The disc carries three swinging blades under the mower and is driven at 2,800 rpm with 0.2 N·m, 0.3 at peak.

Datum: the blades' underside on the axis, z up. An aluminium hub centres you on a 14 mm pilot and drives you from its face at z = 10; it has three M4 threads at 15.5 mm radius. A washer and screw head in the pilot's end hang down to z = 1.8. The blades are 35 × 18 × 0.6 mm, 2.5 g, and pivot at 63.5 mm radius, 120° apart, reaching 26 mm beyond the pivot. Each must be able to turn right round. An M4 screw with a 6 mm shoulder holds each one, and its shoulder ends at z = 1. Owners change blades often.

A guard lies above you at z = 10 from 60 mm radius outward. Stones will hit the blades. Wet grass, 20,000 a year.

Each blade pulls outward with 0.0025 × 293² × 0.0725 = 16 N, which is little. Stones decide the material: PA6-GF30 is tough and stiff, and moulds in two halves.

The disc is dished. Its middle, 3 mm thick, lies against the hub's face at z = 10, and outside 40 mm radius it drops to z = 1. So the screw heads in the middle stay above the level of the blades, which can swing right round beneath the flat outer part. A blade's top is 0.4 mm below the disc, so it moves freely.

The edge is at 72 mm radius. That leaves 6 mm of plastic outside each pivot's hole, and 18 mm of blade beyond the edge to cut.

Owners would soon wear out a thread in plastic, so each pivot has a 10.4 mm boss with a 5 mm hole for a brass M4 insert, on which the screw's shoulder lands. The boss ends at z = 8, 2 mm under the guard. A radial rib ties each boss to the dish.

The part in CadQuery (millimetres):

```python
"""Blade disc."""

import cadquery as cq

WALL = 3
BLADE_R = 63.5
DISC_R = 72
HUB_FACE = 10
HUB_SCREW_R = 15.5
HUB_PILOT = 14
CLEAR = {4.2: 4.6, 4: 4.5, 3.5: 3.9, 2.9: 3.2}

disc = (
    cq.Workplane("XZ")
    .polyline([
        (0, HUB_FACE - WALL), (24, HUB_FACE - WALL), (40, 1), (DISC_R, 1),
        (DISC_R - 0.1, 4), (40.6, 4), (24.6, HUB_FACE), (0, HUB_FACE),
    ])
    .close()
    .revolve(360, (0, 0, 0), (0, 1, 0))
)

pegs = (
    cq.Workplane("XY", origin=(0, 0, 3))
    .polarArray(BLADE_R, 0, 360, 3)
    .circle(10.4 / 2)
    .extrude(5, taper=1)
)
ribs = (
    cq.Workplane("XY", origin=(0, 0, 3.5))
    .polarArray(48, 0, 360, 3)
    .rect(22, 2)
    .extrude(4, taper=1)
)
blade_holes = cq.Workplane("XY").polarArray(BLADE_R, 0, 360, 3).circle(5 / 2).extrude(HUB_FACE)
disc = disc.union(pegs).union(ribs).cut(blade_holes)

pilot = cq.Workplane("XY").circle((HUB_PILOT + 0.1) / 2).extrude(HUB_FACE)
disc = disc.cut(pilot)
disc = disc.faces(">Z").edges(cq.selectors.RadiusNthSelector(0)).chamfer(0.5)

hub_screws = (
    cq.Workplane("XY")
    .polarArray(HUB_SCREW_R, 60, 360, 3)
    .circle(CLEAR[4] / 2)
    .extrude(HUB_FACE)
)
result = disc.cut(hub_screws)
```
